- Job: the red see-through visor over a toy robot's lit eyes.
- Datum: the head's centre on its seam plane; y up, z forward.
- Helmet wall: 1.8 mm thick, and 3 mm round the window, where a mask stands 1.2 mm proud. Its inside is half an ellipsoid, 29.7 mm in radius and 23.2 mm deep.
- Window in that wall: a level lower edge at y = 7, 53 mm wide, under an arch that peaks at y = 24.5. It opens outward by 1 degree.
- Behind: a flat eye plate, 25.2 mm in radius, with its face at z = 9.5. Its two lenses, 13 mm across at (±10, 14), rise to z = 10.7; a domed pupil 5.6 mm across in the middle of each rises to 12.7. Below them a shelf, 40 mm wide and from y = 5.4 to 6.8, reaches forward from the plate and ends 0.1 mm behind the visor's inner face.
- It is put in from behind, and must not come out when a child pushes or pulls at it.
- 100,000 a year, for a cheap toy.

Clear red polystyrene gives the look at low cost, and injection moulding gives the dome in one shot.

The visor lies behind the window, so a pull from outside can't draw it through. Its outer face follows the helmet's inside with 0.05 mm for cement. It is 1.5 mm thick, which keeps it about 0.8 mm clear of the lenses' outer edges.

The outline is the window's arch, made larger all round. After the draft on both parts, 0.3 to 0.8 mm of it laps behind the wall. That is narrow for cement alone, so the eye plate must back it up: its rim backs the arch, and its shelf the lower edge. A dome cut only by its outline would end in a thin edge at the arch. I cut the rim with a plane that leans 9 degrees: it ends blunt, and its top comes down to the eye plate's rim at z = 9.5.

The model, in CadQuery:

```python
"""Visor."""

import math

import cadquery as cq

WALL = 1.8
DRAFT = 1.0
BOND = 0.05  # the gap that cement fills
HELMET_R, HELMET_DEPTH = 31.5, 25
BAND_TOP = 7
VISOR_W, VISOR_TOP, VISOR_T, VISOR_LAP = 53, 24.5, 1.5, 1.2
VISOR_RIM = (6.6, 9)  # its plane: depth at the band, lean


def stretched(solid, x=1, y=1, z=1):
    return solid.transformGeometry(cq.Matrix([[x, 0, 0, 0], [0, y, 0, 0], [0, 0, z, 0], [0, 0, 0, 1]]))


def helmet_ball(grow=0):
    """The round upper part of half of the bare helmet, flatter from front to back."""
    r = HELMET_R + grow
    ball = (
        cq.Workplane("XY")
        .lineTo(r, 0)
        .threePointArc((r * math.sqrt(0.5), r * math.sqrt(0.5)), (0, r))
        .close()
        .revolve(180, (0, 0, 0), (0, -1, 0))
    )
    return cq.Workplane(obj=stretched(ball.val(), z=(HELMET_DEPTH + grow) / r))


def arch(width, top, low=BAND_TOP):
    """The visor's outline: an arc over a level chord."""
    return (
        cq.Sketch()
        .arc((width / 2, low), (0, top), (-width / 2, low))
        .close()
        .assemble()
        .vertices()
        .fillet(0.8)
        .reset()
    )


def under_visor():
    """What lies under the leaning plane that blunts the visor's rim."""
    height, lean = VISOR_RIM
    return (
        cq.Workplane("XY")
        .box(100, 100, 40, centered=(True, True, False))
        .translate((0, 0, -40))
        .rotate((0, 0, 0), (1, 0, 0), lean)
        .translate((0, BAND_TOP, height))
    )


outline = arch(VISOR_W + 2, VISOR_TOP + VISOR_LAP, BAND_TOP - VISOR_LAP)

visor = (
    helmet_ball(-WALL - BOND)
    .cut(helmet_ball(-WALL - BOND - VISOR_T))
    .cut(under_visor())
    .intersect(cq.Workplane("XY").placeSketch(outline).extrude(30, taper=DRAFT))
)

result = visor
```
